Background: a pool cleaner has a water jet at each end and runs one at a time. The idle outlet must shut, or the running pump draws unfiltered water through it. All sizes in mm, from the hinge axis at the top of the outlet.

- Mouth: 40.7 bore with a flat rim 44 across, centred 22 below the axis; the rim's face is 2 behind it.
- Hinge: two lugs on the outlet, each 3 wide, between 8 and 11 from the middle, with 2.25 holes. They reach 2.7 above and below the axis. Two 2 mm pins, 8 long and knurled near their outer ends, go in from the sides.
- The outlet's front face lies 3 behind the axis, beside and above the lugs.
- The jet leaves 20 degrees below level at about 1.4 m/s. It must lift the flap by itself, and the flap must then stop in line with it.
- Suction from inside shuts it; no springs.
- Sun and chlorinated water; 100,000 a year.

The flap has to be light in water, flat and stable in sun. An ASA disc 2 mm thick and 45 mm across has a volume of about 3.2 cm³ and weighs only a fraction of a gram submerged, so the jet lifts it easily. Its own weight swings it down only weakly and leaves it about 2 degrees open, because the disc's middle lies 0.9 mm behind the axis; the suction shuts it.

The disc laps the 44 mm rim by 0.5 mm and stands 0.1 mm clear of it, so that it isn't held off at the hinge. At the top it is cut back for the hinge: between the lugs it covers only the inner 0.7 mm of the rim, and the slots for the lugs just reach the bore's edge, which leaks next to nothing. Two ears, 4 mm thick, stand outside the lugs with 0.3 mm of play. The pins are pressed into 1.96 mm holes in the ears and turn in the looser lugs. Slides core these holes in the mould.

Each ear has a corner 2 mm ahead of the axis and 3.9 mm above it. When the flap has swung up 70 degrees, that corner lands on the outlet's front face. The disc then lies 20 degrees below level, along the jet and not across it.

CAD program (CadQuery, mm):

```python
"""Outlet flap, shut. The origin is on the hinge axis, midway between the lugs: X runs along the axis, Y up and Z outward. LUG_Y and EAR_Y are measured along X."""

import math
import cadquery as cq

FINE = 0.5  # draft of ribs, bores and deep walls
TIGHT = 0.04  # a pressed piece over its hole
MOUTH = 1
JET_BEND = 20
HINGE_UP = 22
HINGE_OUT = 3
HINGE_D = 2
LUG_Y = (8, 11)
EAR_Y = (11.3, 15.3)
OUTLET_R, OUTLET_T, OUTLET_OPEN = 22.5, 2, 90 - JET_BEND  # the open flap stops in line with the jet


def block(x0, x1, y0, y1, z0, z1, draft=FINE):
    """A wall, rib or pocket of that size at z0 that thins toward z1."""
    return (
        cq.Workplane("XY", origin=((x0 + x1) / 2, (y0 + y1) / 2, z0))
        .rect(x1 - x0, y1 - y0)
        .extrude(z1 - z0, taper=draft)
    )


FLAP_FACE = MOUTH - HINGE_OUT + 0.1  # from the hinge to the face that shuts the mouth
EAR_AHEAD = 2  # the corner of each ear that stops the flap stands so far ahead of the hinge
EAR_STOP = (HINGE_OUT + EAR_AHEAD * math.cos(math.radians(OUTLET_OPEN))) / math.sin(math.radians(OUTLET_OPEN))  # and so far over it

face = cq.Workplane("XY", origin=(0, 0, FLAP_FACE))
flap = (
    face.center(0, -HINGE_UP).circle(OUTLET_R).extrude(OUTLET_T)
    .union(
        face.polyline([(-EAR_Y[1], -12), (EAR_Y[1], -12), (EAR_Y[1], -3), (-EAR_Y[1], -3)])
        .close()
        .extrude(OUTLET_T)
    )
    .cut(face.center(0, 4).rect(2 * EAR_Y[1] + 9, 10).extrude(OUTLET_T))
    .cut(
        face.rarray(sum(LUG_Y), 1, 2, 1)
        .rect(2 * EAR_Y[0] - sum(LUG_Y) + 0.2, 6.6)  # room for the outlet's lugs
        .extrude(OUTLET_T)
    )
)

for x in (EAR_Y[0], -EAR_Y[1]):  # ears; the upper corner meets the outlet's front face when the flap is wide open
    ear = (
        cq.Workplane("YZ", origin=(x, 0, 0))
        .polyline([
            (-HINGE_UP, FLAP_FACE),
            (-2.7, FLAP_FACE),
            (-1.4, -2.5),
            (1.4, -2.5),
            (2.5, -1.2),
            (EAR_STOP, EAR_AHEAD),
            (EAR_STOP - 0.2, 3),
            (-4, 3.2),
            (-HINGE_UP, FLAP_FACE + OUTLET_T),
        ])
        .close()
        .extrude(EAR_Y[1] - EAR_Y[0])
        .intersect(block(x, x + EAR_Y[1] - EAR_Y[0], -OUTLET_R - 1, 5, -3, 4))
    )
    flap = flap.union(ear)

flap = flap.cut(cq.Workplane("YZ").circle((HINGE_D - TIGHT) / 2).extrude(EAR_Y[1] + 1, both=True))

result = flap
```
